This is the deep half of an exoskeleton's lower thigh. It carries the knee drive; a lid closes it.

Datum: knee axis; z across the leg from its middle plane. Lid joint at z = 11; outer face no further than −30.
- Output bearing 100 × 13, seated at z = −19.5; reducer cup on a 20 mm pilot, eight M5 on 30 mm, at −19; inside the pilot, the input shaft's 16 × 5 bearing from −18.
- Output arm, 40 mm wide, swings from straight down to 105° back inside 125 mm diameter.
- Cross shaft 20 mm behind, 82.9 mm up: 16 × 5 bearing from z = −23.5, 41 mm bevel wheel.
- Motor nose 50 × 30, on the same line, from 105.4 mm up.
- Sliding thigh bar 17.5 × 42, front face 67.5 mm forward, entering from above; two M6 lever studs clamp it, 60 mm forward, 136 and 176 mm up.
- Thigh cuff: M6 stud 18 mm forward, 145 mm up; on the right leg its bracket is held here by four M4.
- Cover, 2 mm thick, slips over the rear from 41 mm up; M3 screws.
- Circuit board 38 × 76, centred 28 mm forward, 102 mm up.
- Loads: 125 N m about the axis, 134 N m sideways.
- Left and right legs alike; 120 a year.

Reducer, output bearing and cross shaft must agree in position, so one open-sided block holds these seats. It is milled from 7075-T6 plate, with all seats finished in the first set-up from the lid side. At 120 a year that needs a program and a fixture, but no casting tools.

The head has a 66 mm radius and leaves a 3.4 mm wall round the arm's room. The arm's slot spans 147°: the 105° swing plus 21° at each end for the arm's own width. The outer face stands at z = −28 and curves in toward the rear. That leaves 3 mm under the reducer, falling to about 1.5 mm at its rear edge, and 0.8 mm less at the sunk marks.

The bearing sits 8.5 mm deep; a ring screwed on above holds the rest. The bevels get a closed room of their own for grease.

The bar's channel gives 0.1 mm of play front and rear. Deep pockets have 5 mm corners, so a stiff cutter can reach the floor.

The part in CadQuery (millimetres):

```python
"""Knee housing."""

import math
import cadquery as cq

THIGH = 370
KNEE_RANGE = (0, 105)
PITCH = {2: 0.4, 2.5: 0.45, 3: 0.5, 4: 0.7, 5: 0.8, 6: 1, 8: 1.25}
CLEARANCE = {2.5: 2.9, 3: 3.4, 4: 4.5, 5: 5.5, 6: 6.6, 8: 9}
SUNK_HEAD = 2.24  # ISO 10642 head, in thread diameters
SLIDE_PLAY = 0.1  # on each flank of a slide
STUD_SLOT = 6.6  # for the M6 studs of the cam levers
CORNER = 3.5  # milled inside corners
DEEP_CORNER = 5
SHIM_T = 0.2  # friction shims
HEAD_R = 66
HALF_W = 28
HALF_LENGTH = THIGH / 2
THIGH_FRONT = 70
ROUND_Y = -31  # centre of the round rear edge
TAPER_FROM, RIM_W = -12, 24  # the cheeks thin out toward the rear
SLOT_W = 11  # half the slot for the output arm; housing and cheek part on its face
ROOM_R = 62.6
COVER_FROM = 41
COVER_SCREW_Y = 17
COVER_SCREWS = (55, 95, 115)
COVER_REAR_SCREW = 47
BAR_Y = 60
BAR_REAR = 50
BAR_FRONT = 67.5
BAR_H = 42
BAR_NOSE = (2.5, 11)  # its tip tapers past the knee's bearing seat
BAR_END = 3  # from the joint axis
BAR_STUDS = (136, 176)
SIGHT_FIRST, SIGHT_PITCH, SIGHT_COUNT = 16, 10, 17
TICK_FIRST, TICK_COUNT = 36, 13
CUFF_STUD = (18, 145)
SOCKET_SCREWS = [(a * 5, b * 17) for a in (-1, 1) for b in (-1, 1)]
MARK_DEPTH = 0.8
SPACER_D = 9
BAY_FLOOR, BAY_REAR, BAY_FRONT, BAY_MOUTH = -24, 8.3, 47.6, 41  # room of the servo board
CHEEK_SCREWS = {4: [(46, 52)], 3: [(-51, 57), (-50, 109)]}  # by thread
CHEEK_DOWELS = ((-43, 52), (45.5, 171))
CLIP_POST = (45, 150)
REAR_HOLLOW = (-49.5, 68), (-49.5, 96)  # lightening behind the bevels
SERVO_AT = (28, 102)
SERVO_Z = -20
SERVO_HOLES = ((-14.5, -34.5), (14.5, -34.5), (0, 34.5))
ARM_ANGLE = 270  # where the output arm points
ARM_SWEEP = (ARM_ANGLE - KNEE_RANGE[1], ARM_ANGLE - KNEE_RANGE[0])
SLOT_MARGIN, STOP_MARGIN = 21, 26.2  # degrees from the arm's middle to the slot's end and to the stop pin: the buffer bears 0.3 past the range, the pin 2
ROLLER_OD = 100
ROLLER_Z = -19.5
RING_PCD = 110
RING_SCREWS = (31, 68, 106, 170, 210, 257, 300, 341)
RING_PINS = (0, ARM_SWEEP[1] - ARM_SWEEP[0] + 2 * STOP_MARGIN)
CUP_Z = -18.8
CUP_BORE = 20
CUP_BOSS = 40
CUP_PCD = 30
CUP_SCREWS = 8
BELT_PITCH = 3
BELT_TEETH = 89
PULLEY_TEETH = 32
BELT_SPAN = (BELT_TEETH - PULLEY_TEETH) * BELT_PITCH / 2 - 0.25  # the belt goes on slack
MOTOR_Y = -20
CROSS_R = math.sqrt(BELT_SPAN**2 - MOTOR_Y**2)  # the cross shaft, along the thigh
GEAR_FLOOR = -18.5
GEAR_ROOM = 43
PINION_ROOM = 24
GEAR_LID_SCREWS = [(a * 16.5, b * 19.5) for a in (-1, 1) for b in (-1, 1)]
SPIGOT_TOP = -13
SEAT_688 = 15.99
PILOT_PLAY = 0.02
NOSE_W = 15
NOSE_FROM = 22.5
BARREL_FROM = 33
NOSE_SCREW, NOSE_DOWEL = (20, 27.5), (13.6, 29.5)


def polar(r, angle):
    return r * math.cos(math.radians(angle)), r * math.sin(math.radians(angle))


def bolt_circle(d, count, first=0):
    return [polar(d / 2, first + 360 * k / count) for k in range(count)]


def outline(*corners):
    """A sketch through corners (x, y) or (x, y, radius)."""
    points, bends = [cq.Vector(*c[:2]) for c in corners], []
    for k, corner in enumerate(corners):
        p, r = points[k], corner[2] if len(corner) > 2 else 0
        a, b = (points[k - 1] - p).normalized(), (points[(k + 1) % len(points)] - p).normalized()
        half = a.getAngle(b) / 2
        bends.append((p + a * (r / math.tan(half)), p + (a + b).normalized() * (r / math.sin(half) - r), p + b * (r / math.tan(half))) if r else (p,))
    edges = []
    for bend, following in zip(bends, bends[1:] + bends[:1]):
        if len(bend) > 1:
            edges.append(cq.Edge.makeThreePointArc(*bend))
        if (following[0] - bend[-1]).Length > 1e-6:
            edges.append(cq.Edge.makeLine(bend[-1], following[0]))
    return cq.Sketch().face(cq.Wire.assembleEdges(edges))


def rectangle(x0, x1, y0, y1, r=0):
    return outline((x0, y0, r), (x1, y0, r), (x1, y1, r), (x0, y1, r))


def discs(d, *centres):
    return cq.Sketch().push(list(centres) or [(0, 0)]).circle(d / 2)


def slot(a, b, width):
    dx, dy = b[0] - a[0], b[1] - a[1]
    middle = ((a[0] + b[0]) / 2, (a[1] + b[1]) / 2)
    return cq.Sketch().push([middle]).slot(math.hypot(dx, dy), width, math.degrees(math.atan2(dy, dx)))


def pad(sketch, low, high, plane="XY"):
    return cq.Workplane(plane).workplane(offset=low).placeSketch(sketch).extrude(high - low)


def turned(*profile):
    """Revolves corners (diameter, z) about Z."""
    return cq.Workplane("XZ").polyline([(d / 2, z) for d, z in profile]).close().revolve(360, (0, 0, 0), (0, 1, 0))


def holes(points, mouth, end, d, plane="XY", tap=0, sink=0, fit=False, bottom="through"):
    """Holes at points of a plane, from the height mouth to the height end. tap: the pitch of a thread of diameter d;
    sink: a countersink's diameter; fit: reamed; bottom: through, point or flat."""
    way, depth, core = math.copysign(1, end - mouth), abs(end - mouth), round(d - tap + 0.001, 2 if d < 3 else 1)
    rows = [(d / 2, 0)]
    if sink:
        rows = [(sink / 2, 0), (d / 2, (sink - d) / 2)]
    rows.append((d / 2, depth))
    if bottom != "through" and (tap or fit):  # the drill goes deeper than the tap or reamer
        core = core if tap else round(d - 0.2, 1)
        rows += [(core / 2, depth), (core / 2, depth + (1.6 * tap or 0.6))]
    rows.append((0, rows[-1][1] + (0.6 * rows[-1][0] if bottom == "point" else 0)))
    tool = turned(*[(2 * r, mouth + way * h) for r, h in [(0, 0), *rows]]).val()
    place = cq.Location(cq.Plane.named(plane))
    return cq.Compound.makeCompound([tool.moved(place * cq.Location(cq.Vector(*p))) for p in points])


def tapped(points, mouth, end, d, plane="XY", bottom="point"):
    return holes(points, mouth, end, d, plane, tap=PITCH[d], bottom=bottom)


def countersunk(points, mouth, end, d):
    return holes(points, mouth, end, CLEARANCE[d], sink=SUNK_HEAD * d)


def thigh_skin():
    """Outer body of the knee half of the thigh, up to the face where housing and cheek part."""
    corner = lambda a, b: (*polar(HEAD_R / math.cos(math.radians(b - a) / 2), (a + b) / 2), HEAD_R)
    nose, shoulder, rear = -math.degrees(math.acos(HEAD_R / THIGH_FRONT)), -213, ROUND_Y - HALF_W - 1
    waist = (HEAD_R - COVER_FROM * math.sin(math.radians(shoulder))) / math.cos(math.radians(shoulder))
    behind = rectangle(-80, ROUND_Y - 3, -40, 40).push([(ROUND_Y, 0)]).circle(HALF_W, mode="s")
    # leads from the flat cheek to the round rear edge
    facet = pad(behind, -COVER_FROM, 0, "XZ").intersect(
        cq.Workplane(cq.Plane(origin=(-36, 39, -27.3), normal=(-0.72, 0.76, -1))).rect(300, 300).extrude(200)
    )
    taper = (
        cq.Workplane("XZ")
        .moveTo(TAPER_FROM + 1, -HALF_W - 0.01)
        .lineTo(TAPER_FROM, -HALF_W)
        .tangentArcPoint((-HEAD_R - 2, -RIM_W), relative=False)
        .lineTo(-HEAD_R - 2, -40)
        .lineTo(TAPER_FROM + 1, -40)
        .close()
        .extrude(THIGH, both=True)
    )
    motor_from = CROSS_R + BARREL_FROM - 0.5
    skin = (
        pad(outline((THIGH_FRONT, HALF_LENGTH), (THIGH_FRONT, 0, 30), corner(nose, -90), corner(-90, shoulder), (waist, COVER_FROM, CORNER), (rear, COVER_FROM), (rear, HALF_LENGTH)), -HALF_W, SLOT_W)
        .cut(taper)
        .cut(pad(behind, -THIGH, -(COVER_FROM - 2), "XZ"))
        .cut(facet)
        .cut(pad(outline((-80, motor_from), (7.5, motor_from, CORNER), (7.5, THIGH), (-80, THIGH)), -HALF_W, HALF_W))  # the motor fills the cover
    )
    marks = [
        slot((0, -56), (0, COVER_FROM), 5),  # the fitter's line and mark of the axis
        discs(20),
        slot((28.5, 14), (28.5, COVER_FROM), 2.6),
        discs(5, (-12, 25), (-12, -25), (14, 12.5)),  # spot faces
    ]
    for mark in marks:
        skin = skin.cut(pad(mark, -HALF_W, -HALF_W + MARK_DEPTH))
    arc_mark = (
        cq.Workplane(origin=(0, 0, -HALF_W))
        .moveTo(*polar(53, 279))
        .threePointArc(polar(53, 311), polar(53, 343))
        .tangentArcPoint(polar(57, 343), relative=False)
        .threePointArc(polar(57, 311), polar(57, 279))
        .tangentArcPoint(polar(53, 279), relative=False)
        .close()
        .extrude(MARK_DEPTH)
    )
    ticks = [(y + 1.1, r) for r in range(TICK_FIRST, TICK_FIRST + TICK_COUNT * SIGHT_PITCH, SIGHT_PITCH) for y in (BAR_Y - 7.6, BAR_Y + 5.4)]
    return skin.cut(arc_mark).cut(pad(cq.Sketch().push(ticks).slot(2.2, 1.3), -HALF_W, -HALF_W + 0.3))


def bar_channel():
    rear, front, end = BAR_REAR - SLIDE_PLAY, BAR_FRONT + SLIDE_PLAY, BAR_END - 5
    return outline((rear, THIGH), (rear, BAR_END + BAR_NOSE[1], DEEP_CORNER), (rear + BAR_NOSE[0] + 1, end, DEEP_CORNER), (front, end, DEEP_CORNER), (front, THIGH))


def face_holes(body):
    """The outer face: cover screws, bar studs, and the sight holes of the length scale."""
    mouth, bar_face = -HALF_W, -BAR_H / 2
    first, *others = [(COVER_SCREW_Y, r) for r in COVER_SCREWS]
    sights = [(BAR_Y, r) for r in range(SIGHT_FIRST, SIGHT_FIRST + SIGHT_COUNT * SIGHT_PITCH, SIGHT_PITCH) if min(abs(r - s) for s in BAR_STUDS) > SIGHT_PITCH]
    return (
        body.cut(tapped([first], mouth, -23, 3))
        .cut(tapped(others, mouth, BAY_FLOOR, 3, bottom="through"))
        .cut(countersunk([(BAR_Y, r) for r in BAR_STUDS], mouth, bar_face, 6))
        .cut(holes([CUFF_STUD], mouth, BAY_FLOOR, STUD_SLOT))
        .cut(countersunk([(CUFF_STUD[0] + x, CUFF_STUD[1] + y) for x, y in SOCKET_SCREWS], BAY_FLOOR, mouth, 4))
        .cut(holes([(19, 7)], mouth, -(HALF_W - 1), 2.5, bottom="point"))
        .cut(holes(sights, mouth, bar_face, 6))
        .cut(holes([(BAR_Y, r) for r in (BAR_STUDS[0] - SIGHT_PITCH, BAR_STUDS[0] + SIGHT_PITCH, BAR_STUDS[1] - SIGHT_PITCH)], mouth, bar_face, 5))
    )


def nose_points(at):
    return [(MOTOR_Y + side * at[0], CROSS_R + at[1]) for side in (-1, 1)]


cross, nose = (MOTOR_Y, CROSS_R), CROSS_R + NOSE_FROM - 0.1
zero = ARM_SWEEP[0] - STOP_MARGIN  # where the clamp ring's first stop pin stands
servo_points = [(SERVO_AT[0] + a, SERVO_AT[1] + b) for a, b in SERVO_HOLES]

# the slot ends where the arm's neck needs it to
start, end = ARM_SWEEP[0] - SLOT_MARGIN, ARM_SWEEP[1] + SLOT_MARGIN
arm_slot = (
    cq.Workplane(origin=(0, 0, -SLOT_W))
    .moveTo(*polar(50, start))
    .threePointArc(polar(50, (start + end) / 2), polar(50, end))
    .lineTo(*polar(HEAD_R + 3, end))
    .threePointArc(polar(HEAD_R + 3, (start + end) / 2), polar(HEAD_R + 3, start))
    .close()
    .extrude(2 * SLOT_W)
)
joint_room = turned(
    (0, -SLOT_W), (ROLLER_OD + 1, -SLOT_W), (ROLLER_OD, -SLOT_W - 0.5), (ROLLER_OD, ROLLER_Z), (89, ROLLER_Z), (89, -25), (CUP_BOSS, -25), (CUP_BOSS, CUP_Z - SHIM_T), (CUP_BORE - PILOT_PLAY, CUP_Z - SHIM_T),
    (CUP_BORE - PILOT_PLAY, SPIGOT_TOP - 0.3), (CUP_BORE - PILOT_PLAY - 0.6, SPIGOT_TOP), (16.6, SPIGOT_TOP), (SEAT_688, SPIGOT_TOP - 0.3), (SEAT_688, SPIGOT_TOP - 5), (13, SPIGOT_TOP - 5), (13, SPIGOT_TOP - 5.6), (0, SPIGOT_TOP - 5.6),
)

part = (
    thigh_skin()
    .cut(pad(discs(2 * ROOM_R), -SLOT_W, SLOT_W))
    .cut(arm_slot)
    .cut(joint_room)
    .cut(pad(discs(GEAR_ROOM, cross), GEAR_FLOOR, SLOT_W))
    .cut(pad(rectangle(MOTOR_Y - PINION_ROOM / 2, MOTOR_Y + PINION_ROOM / 2, CROSS_R, CROSS_R + 30), -PINION_ROOM / 2, SLOT_W))  # the motor's nose shuts it, on flange sealant
    .cut(pad(discs(SEAT_688, cross), GEAR_FLOOR - 5, GEAR_FLOOR))  # bearing 688
    .cut(pad(discs(13, cross), GEAR_FLOOR - 5.6, GEAR_FLOOR))
    .cut(pad(rectangle(MOTOR_Y - 25.5, 20, nose, 130), -NOSE_W, SLOT_W))
    .cut(pad(discs(2 * DEEP_CORNER + 0.4, (MOTOR_Y - 22, nose + 3)), -NOSE_W, SLOT_W))
)
for r, floor in ((60, SERVO_Z), (70, BAY_FLOOR)):  # the board's end lies on the ledge between them
    bay = outline((0, THIGH), (0, 122), (BAY_REAR, 122), (BAY_REAR, r, DEEP_CORNER), (BAY_FRONT, r, DEEP_CORNER), (BAY_FRONT, 145, DEEP_CORNER), (BAY_MOUTH, 145, 1.5), (BAY_MOUTH, THIGH))
    part = part.cut(pad(bay, floor, SLOT_W))
part = (
    part.cut(pad(rectangle(SERVO_AT[0] - 10, SERVO_AT[0] + 10, 71 - 7, 71 + 7, DEEP_CORNER), BAY_FLOOR, SERVO_Z))  # under the motor plug's pins
    .union(pad(discs(7, servo_points[-1]), BAY_FLOOR, SERVO_Z))
    .cut(pad(bar_channel(), -BAR_H / 2, SLOT_W))
    .cut(pad(slot(*REAR_HOLLOW, 2 * DEEP_CORNER + 0.2), -SLOT_W, SLOT_W))
    .cut(pad(discs(SPACER_D + 0.06, CUFF_STUD), BAY_FLOOR - 1, BAY_FLOOR))
    .cut(tapped(bolt_circle(CUP_PCD, CUP_SCREWS, 22.5), CUP_Z - SHIM_T, -25.95, 5, bottom="flat"))
    .cut(tapped([polar(RING_PCD / 2, zero + a) for a in RING_SCREWS], -SLOT_W, -17, 3))
    .cut(holes([polar(RING_PCD / 2, zero + a) for a in RING_PINS], -SLOT_W, -19, 4.98, fit=True, bottom="flat"))
    .cut(tapped([(MOTOR_Y - b, CROSS_R + a) for a, b in GEAR_LID_SCREWS], SLOT_W, SLOT_W - 7, 3))
    .cut(tapped(nose_points(NOSE_SCREW), -NOSE_W, -23.2, 4, bottom="flat"))
    .cut(holes(nose_points(NOSE_DOWEL), -NOSE_W, -NOSE_W - 4.5, 2.98, fit=True, bottom="point"))
    .cut(tapped(servo_points, SERVO_Z, SERVO_Z - 5.2, 2.5))
)
for d, points in CHEEK_SCREWS.items():
    part = part.cut(tapped(points, SLOT_W, 1, d))
part = (
    part.cut(holes(CHEEK_DOWELS, SLOT_W, SLOT_W - 6, 3.98, fit=True, bottom="point"))
    .cut(tapped([CLIP_POST], SLOT_W, 2, 4))
    .cut(tapped([(COVER_REAR_SCREW, 0)], ROUND_Y - HALF_W, -52, 3, "YZ"))
)

result = face_holes(part)
```
